On top of each lifting ram sits a head with a chain sheave, and two side plates hold it together. Please design that plate, so that one drawing serves all 480 a year.

Datum is the sheave's axis. The ram pushes up on a steel block, 84 long and 25 high, whose underside is at -85. The mast's top tie, 126 deep, has its underside at +70. Both are to be joined to the plates for good. The inner faces of the two plates are 44 apart. A 25 mm pin carries the sheave. On the outer plate, a keeper with two M6 screws locks the pin, at 15 either side of the axis and 24 below it.

The chain loads the pin with up to 22 kN, shared by both plates. Outside them, a mast rail stands 46 from the sheave's middle plane, and a wall 68 from the axis on one edge.

The load path is short: the pin presses down, the block presses up, and the plate joins them and the tie. A flat S355 plate does this and welds well to both. It is laser cut, with the pin's bore and the threads machined.

I take 12 mm. Each plate carries 11 kN on the pin's bore, which is 11,000 / (25 x 12) = 37 MPa. The same thickness gives the M6 screws two diameters of thread. The outer face is then 34 from the middle plane, 12 clear of the rail.

The plate runs from -85 to +70. It is 84 wide at the foot, like the block, and widens to 104 for a longer weld under the tie, which leaves 16 to the wall. All plates have the keeper's threads, though only the outer ones use them, so there is no left, right, inner or outer version to mix up.

The part in CadQuery (millimetres):

```python
"""Head cheek."""

import cadquery as cq

MAST_UP = 425  # how far the inner mast stands raised; the forks stand twice as high
SIDES = (-1, 1)
INNER_LENGTH = 1365
INNER_Z = 60 + MAST_UP
TIE_Z = INNER_Z + INNER_LENGTH
SHEAVE_Z = 1780
SHEAVE_PIN_D = 25
HEAD_Z = 1695
HEAD_CHEEK_T = 12
HEAD_BLOCK_L = 84
KEEPER_DROP = 24
KEEPER_PITCH = 30


KEEPER_SCREWS = [(s * KEEPER_PITCH / 2, -KEEPER_DROP) for s in SIDES]


def make_head_cheek():
    """Drawn about the sheave's axis."""
    bottom, top = HEAD_Z - SHEAVE_Z, TIE_Z - SHEAVE_Z
    half = [(HEAD_BLOCK_L / 2, bottom), (52, bottom + 35), (52, top)]
    return (
        cq.Workplane("XY")
        .polyline(half + [(-x, y) for x, y in reversed(half)])
        .close()
        .extrude(HEAD_CHEEK_T)
        .edges("|Z")
        .filter(lambda e: abs(e.Center().y - (bottom + 35)) < 0.01)
        .fillet(20)
        .faces(">Z")
        .workplane(origin=(0, 0, 0))
        .hole(SHEAVE_PIN_D)
        .pushPoints(KEEPER_SCREWS)
        .hole(6)
    )


result = make_head_cheek()
```
